Bumper for the right side of a quadcopter's camera cage.
- Datum: x forward from the midpoint between the motors, y left, z up from the ground.
- It fits round the nose of a 1.5 mm side plate, whose faces are at y = -11.2 and -12.7. The plate's outline in (x, z), with corner radii, is (49.5, 46.3) R5, (59, 45.6) R9, (68.6, 31.5) R20, (71.4, 19.3) R14, (67.5, 10.5) R5.
- M2 standoffs end behind holes in that plate at (52, 43) and (63.5, 14).
- The lens swings between the side plates and reaches x = 70.3. At its lowest tilt its upper rim reaches (66.7, 36.1) in (x, z). A wall must meet the bumper at least 1.5 mm before the lens.
- The deck below lies at z = 8.5 to 10.5. Its edge is at y = -15.3 behind x = 53.5 and at y = -9.7 ahead of it, with R1 in the inner corner. Its nose ends at x = 74.5.
- A propeller tip passes at y = -21.4.
- 150 a year.

The side plate's own nose leads the lens by only about 0.4 mm. The cheek adds a band that reaches 2.6 mm beyond the plate's edge, which brings the front to x = 73.3, 3.0 mm ahead of the lens. That holds for a level craft, where the deck's nose leads the cheek by another 1.2 mm.

When the craft flies 34° nose-down, a wall lies along the sloping front. With the lens at its lowest tilt, its rim stands 1.0 mm proud of the plate's edge there, so the band leads it by 2.6 - 1.0 = 1.6 mm. This sets the reach: a band of 2.1 mm would be enough for a level craft, but here it would lead by only 1.1 mm, 0.4 mm short of the need.

The band is 4 mm wide, from y = -10 to -14, so it covers the plate's edge on both sides. It starts at x = 53.7, just ahead of the step in the deck, and passes 0.3 mm outside the deck's narrow nose. At the step itself, a square inner corner would cut 0.06 mm into the deck's R1 fillet, so that corner has a 0.5 mm chamfer, which clears the fillet by 0.18 mm.

A 1.3 mm lip laps 1.6 mm over the plate's outer face and stops the band sliding inward. Two ears, 6.8 mm across, take M2 screws into the standoffs and are wide enough for a 6 mm washer. Play round the plate is 0.15 mm.

PA12 powder printing gives the curved, stepped shape without a mould. Nylon is tough but fairly stiff, so it spreads a blow more than it softens it.

CAD program (FreeCAD, mm):

```python
"""Right cheek."""

import FreeCAD as App
import Part
from FreeCAD import Vector

PLATE_T = 2
ARM_T = 3.2
CAGE_T = 1.5
ARM_Z = 5.3
DECK_Z = ARM_Z + ARM_T
FLOOR_Z = DECK_Z + PLATE_T
M2_CLEAR = 2.2
CAMERA_W = 20
WALL = 1.2
CAGE_Y = CAMERA_W / 2 + WALL
CROSS = [(52, 43), (63.5, 14)]  # the two standoffs across the cage
CAGE_NOSE = [(49.5, 46.3, 5), (59, 45.6, 9), (68.6, 31.5, 20), (71.4, 19.3, 14), (67.5, FLOOR_Z, 5)]
CAGE_BACK_X = 25.5
CHEEK_X, CHEEK_BAND, CHEEK_LIP, CHEEK_W, EAR_D = 53.7, 2.6, 1.6, 4, 6.8
CHEEK_BEVEL = 0.5  # clears the fillet in the deck's step
PRINT_PLAY = 0.15


def grown(by, y, depth):
    """The camera plate's rounded nose, grown by an offset and extruded from y toward -y."""
    start = Vector(CAGE_BACK_X, y, FLOOR_Z - by)
    last = Vector(CAGE_BACK_X, y, CAGE_NOSE[0][1] + by)
    edges = [Part.LineSegment(start, last).toShape()]
    corners = [Vector(x, y, z) for x, z, radius in CAGE_NOSE]
    before = [Vector(CAGE_BACK_X, y, CAGE_NOSE[0][1])] + corners[:-1]
    after = corners[1:] + [Vector(CAGE_BACK_X, y, FLOOR_Z)]
    for a, p, b, (x, z, radius) in zip(before, corners, after, CAGE_NOSE):
        # outward normals of the two sides that meet at the corner
        n1 = Vector(a.z - p.z, 0, p.x - a.x).normalize()
        n2 = Vector(p.z - b.z, 0, b.x - p.x).normalize()
        centre = p - (n1 + n2) * (radius / (1 + n1.dot(n2)))
        middle = (n1 + n2).normalize()
        r = radius + by
        first, end = centre + n1 * r, centre + n2 * r
        edges.append(Part.LineSegment(last, first).toShape())
        edges.append(Part.Arc(first, centre + middle * r, end).toShape())
        last = end
    edges.append(Part.LineSegment(last, start).toShape())
    return Part.Face(Part.Wire(edges)).extrude(Vector(0, -depth, 0))


def make_left_cheek():
    """A bumper round the camera plate's nose, with a lip and two ears on its outer face."""
    outer = CAGE_Y - WALL + CHEEK_W
    lip_t = outer - CAGE_Y - CAGE_T
    front = Part.makeBox(40, CHEEK_W + 2, 60, Vector(CHEEK_X, outer - CHEEK_W - 1, 0))

    band = grown(CHEEK_BAND, outer, CHEEK_W).cut(grown(PRINT_PLAY, outer, CHEEK_W)).common(front)
    lip = grown(CHEEK_BAND, outer, lip_t).cut(grown(-CHEEK_LIP, outer, lip_t)).common(front)
    ears = [Part.makeCylinder(EAR_D / 2, lip_t, Vector(x, outer, z), Vector(0, -1, 0)) for x, z in CROSS]
    cheek = band.multiFuse([lip] + ears)
    for x, z in CROSS:
        cheek = cheek.cut(Part.makeCylinder(M2_CLEAR / 2, CHEEK_W + 2, Vector(x, outer + 1, z), Vector(0, -1, 0)))
    cheek = cheek.removeSplitter().Solids[0]

    # the band's lower inner corner, at the deck's step
    heel = [
        e for e in cheek.Edges
        if abs(e.CenterOfMass.x - CHEEK_X) < 1e-3
        and abs(e.CenterOfMass.y - (outer - CHEEK_W)) < 1e-3
        and e.CenterOfMass.z < FLOOR_Z
    ]
    return cheek.makeChamfer(CHEEK_BEVEL, heel)


result = make_left_cheek().mirror(Vector(0, 0, 0), Vector(0, 1, 0))
Part.show(result)
```
